- Top and front window of an incubator's lifting hood, through which flasks are watched.
- Datum: the hinge axis, hood shut. Two clear side panes, 544 mm apart inside, are joined to it along their edges.
- Hinge plates rest on top, each with two M4 screws in 8 mm sleeves: 56 mm ahead of the axis and 7 mm above it, at ±220 and ±260 mm.
- The lower front edge closes over a console 413 mm ahead and 377 mm below.
- The rear edge shuts against a soft foam seal on the housing, its face 38 mm ahead of the axis and 3 mm above it.
- Flask tops come to 325 mm ahead and 112 mm below.
- Two handle posts with 6.5 mm necks, at ±120 mm, near the lower edge.
- Pull at the handle: about 20 N.
- Inside up to 80 °C, outside 20 °C. Cleaned with soapy water only.
- 1,500 a year.

The view matters most, so top and front are one sheet of clear acrylic with no joint across them. It is cut flat by laser, then bent over strip heaters on a form, by 47° and 28°, with a short bevel between and 10 mm inside radii. Then it is annealed, as the cement that joins the side panes would otherwise craze its laser-cut edges.

Thickness follows from the handle. Taken as a plain beam 544 mm long and 343 mm wide, the 8 mm front bends about 1.1 mm under 20 N shared by the two posts. At 4 mm it would bend eight times as much.

Acrylic grows about 0.07 mm per metre and kelvin. With its middle 30 K above the room, the outer screws move by 0.5 mm. The holes round the 8 mm sleeves are therefore 9.5 mm, with 0.75 mm of play all round. The handle's holes are 7.2 mm, 29 mm up from the lower edge.

The model, in build123d:

```python
"""Hood panel, shut. x runs to the right, y to the rear and z up; the hinge axis lies at y = 154, z = 513."""

from build123d import *

SIDES = (-1, 1)  # left, right
CUT = Mode.SUBTRACT
KNEE = (30, 203)
BROW = (127, 525)
SEAL_GAP = 5.5
HOOD_FRONT = [(-179, 497), (-198, 473), (-259.5, 136)]  # the lower edge has no seal: fresh air enters there
HOOD_T = 8
HOOD_R = 10
CHEEK_X = 272
PLATE_SCREW_X = (220, 260)
PLATE_SCREW_IN = 22
SLEEVE_D = 8
HANDLE_X = 120
HANDLE_UP = 29
HANDLE_NECK = 6.5


def way(a, b):
    return (Vector(b) - Vector(a)).normalized()


def left(v):
    return Vector(-v.Y, v.X)


def shifted(path, d):
    """The polyline that runs d to the left of path."""
    normals = [left(way(a, b)) for a, b in zip(path, path[1:])]
    return [Vector(p) + (m + n) * (d / (1 + m.dot(n))) for p, m, n in zip(path, normals[:1] + normals, normals + normals[-1:])]


def edge(down, ahead):
    """A point measured from BROW: down the housing's front edge toward KNEE, and square out ahead of it."""
    return Vector(BROW) + way(BROW, KNEE) * down - left(way(BROW, KNEE)) * ahead


def upon(x, p, normal):
    """A place at a side-view point, with z along a side-view normal."""
    p, normal = Vector(p), Vector(normal)
    return Plane((x, p.X, p.Y), (1, 0, 0), (0, normal.X, normal.Y)).location


HOOD_PATH = [edge(5, SEAL_GAP), *HOOD_FRONT]
HOOD_WAY, FRONT_WAY = way(*HOOD_PATH[:2]), way(HOOD_PATH[3], HOOD_PATH[2])
HANDLE_FEET = [upon(s * HANDLE_X, Vector(HOOD_PATH[3]) + FRONT_WAY * HANDLE_UP, left(FRONT_WAY)) for s in SIDES]
HINGE_LINE = upon(0, HOOD_PATH[0] + HOOD_WAY * PLATE_SCREW_IN, -left(HOOD_WAY))
HINGE_HOLES = [HINGE_LINE * Pos(s * x, 0) for s in SIDES for x in PLATE_SCREW_X]


def outline(points, mode=Mode.ADD):
    add(Face(Wire.make_polygon([Vector(p) for p in points])), mode=mode)


def round_at(sketch, points, radius):
    fillet([sketch.vertices().sort_by_distance(Vector(p))[0] for p in points], radius)


def rod(d, z0, z1, mode=Mode.ADD):
    with Locations((0, 0, (z0 + z1) / 2)):
        Cylinder(d / 2, abs(z1 - z0), mode=mode)


def holes(places, d, depth=4):
    with Locations(*places):
        rod(d, -depth, depth, CUT)


def band(path, t, r):
    """The section of a bent sheet that lies to the left of path; r is the inside radius."""
    other = shifted(path, t)
    with BuildSketch() as section:
        outline([*path, *reversed(other)])
        for k in range(1, len(path) - 1):
            turns_left = left(way(path[k - 1], path[k])).dot(way(path[k], path[k + 1])) > 0
            round_at(section, [path[k]], r + t * turns_left)
            round_at(section, [other[k]], r + t * (not turns_left))
    return section.sketch


with BuildPart() as panel:
    with BuildSketch(Plane.YZ):
        add(band([HOOD_PATH[0] + HOOD_WAY * 3.5, *HOOD_FRONT], HOOD_T, HOOD_R))
    extrude(amount=CHEEK_X, both=True)
    holes(HINGE_HOLES, SLEEVE_D + 1.5, HOOD_T + 1)
    holes(HANDLE_FEET, HANDLE_NECK + 0.7, HOOD_T + 1)

result = panel.part
```
